A robot's counterweight is a cast-iron shell with a pocket in its side, to be filled with as much mass as will go in. This part fills the pocket's outermost layer.

Datum: the lower of two M16 clamping screws; the second stands at (0, 90) mm.

- The layer's outline has corners at (50, −120), (−170, −85), (−205, 125), (−165, 325), (−65, 480) and (80, 480) mm, each with a 24 mm radius.
- The rough cast walls taper inward by up to 2 mm toward the layer's floor.
- From the ballast beneath to the shell's rim there are 63 mm; the filling may not stand proud.
- The screws clamp the whole stack. It stands on edge and swings with the arm, so the clamping force must last for years.
- One person lifts each piece by hand: 25 kg at most.
- Shells needed: 400 a year.

Filling the layer in one piece would make a block of nearly 57 kg, so the hand-lifting limit splits it. Three plates of 19.05 mm fill 57 of the 63 mm. Each has about 1,270 cm² and weighs 19 kg.

Steel plate is dense and cheap to cut to an odd outline. I use S235 and cut it by laser, with no machining.

The outline follows the pocket, set in by 5 mm. After the walls' taper at least 3 mm remain, enough for a rough casting and for the plate to pass, but not for fingers. Hung from its screw holes a plate would tip, as its centre of mass lies about 100 mm from the upper one. So each plate must be lowered on two switchable hand magnets set on its face, each rated for the whole 19 kg, and never held by its edges. The corners follow with a 19 mm radius.

Two 20 mm holes pass the M16 screws with 4 mm of play, so a tall stack need not line up exactly. A 30 mm washer still bears on the rim.

The plates go in bare and take the top coat once they are clamped. Paint between them would creep under the screws and let the clamping force fade.

The part in build123d (millimetres):

```python
"""Ballast plate A, drawn from the pivot that the counterweight swings about: the lower clamping screw stands at (-680, -125)."""

import math
from collections import namedtuple
from build123d import *

Hub = namedtuple("Hub", "u v r")  # a circle that an outline wraps; its other points are corners (u, v, radius)


def grid(xs, ys, zs):
    return [Vector(x, y, z) for x in xs for y in ys for z in zs]


THICK_PLATE = 19.05
WEIGHT_IN = -188
WEIGHT_STEPS = {"A": [(-630, -245), (-850, -210), (-885, 0), (-845, 200), (-745, 355), (-600, 355)],
                "B": [(-634, -240), (-835, -205), (-860, -10), (-820, 155), (-660, 310), (-608, 290)],
                "C": [(-638, -235), (-805, -205), (-830, -20), (-760, 85), (-655, 190), (-618, 170)],
                "D": [(-640, -190), (-765, -170), (-760, -70), (-680, 55), (-628, 45)]}
BALLAST_EACH, BALLAST_SUNK, BALLAST_PLAY, BALLAST_CORNER, BALLAST_HOLE = 3, 6, 5, 24, 20
BALLAST_STEP = BALLAST_EACH * THICK_PLATE
BALLAST_FLOOR = WEIGHT_IN - BALLAST_SUNK - len(WEIGHT_STEPS) * BALLAST_STEP
BALLAST_SCREWS = grid([-680], [BALLAST_FLOOR], [-125, -35])


def outline(points, inset=0.0):
    """A sketch of straights and arcs round corners and hubs, set in by inset."""
    if len(points) == 1:
        with BuildSketch() as sketch, Locations(points[0][:2]):
            Circle(points[0][2] - inset)
        return sketch.sketch
    if sum(a[0] * b[1] - b[0] * a[1] for a, b in zip(points, points[1:] + points[:1])) < 0:
        points = points[::-1]
    normals = []
    for a, b in zip(points, points[1:] + points[:1]):
        step = Vector(b[0] - a[0], b[1] - a[1])
        grows = b[2] * isinstance(b, Hub) - a[2] * isinstance(a, Hub)
        normals.append(step.normalized().rotate(Axis.Z, -90 - math.degrees(math.asin(grows / step.length))))
    bends = []
    for point, before, after in zip(points, normals[-1:] + normals, normals):
        centre, turn = Vector(point[0], point[1]), math.atan2(before.cross(after).Z, before.dot(after))
        if isinstance(point, Hub):
            radius, turn = point.r - inset, turn % math.tau
        else:
            radius = math.copysign(point[2], turn) - inset if point[2] else 0
            centre -= (before + after) * ((radius + inset) / (1 + before.dot(after)))
        bends.append([centre + way * radius for way in (before, before.rotate(Axis.Z, math.degrees(turn / 2)), after)])
    with BuildSketch() as sketch:
        with BuildLine():
            for bend, following in zip(bends, bends[1:] + bends[:1]):
                if (bend[0] - bend[2]).length > 1e-6:
                    ThreePointArc(*bend)
                Line(bend[2], following[0])
        make_face()
    return sketch.sketch


def weight_step(name):
    return [(x, z, BALLAST_CORNER) for x, z in WEIGHT_STEPS[name]]


name = "A"

with BuildPart() as plate:
    with BuildSketch():
        add(outline(weight_step(name), BALLAST_PLAY))
        with Locations([(p.X, p.Z) for p in BALLAST_SCREWS]):
            Circle(BALLAST_HOLE / 2, mode=Mode.SUBTRACT)
    extrude(amount=THICK_PLATE)

result = plate.part
```
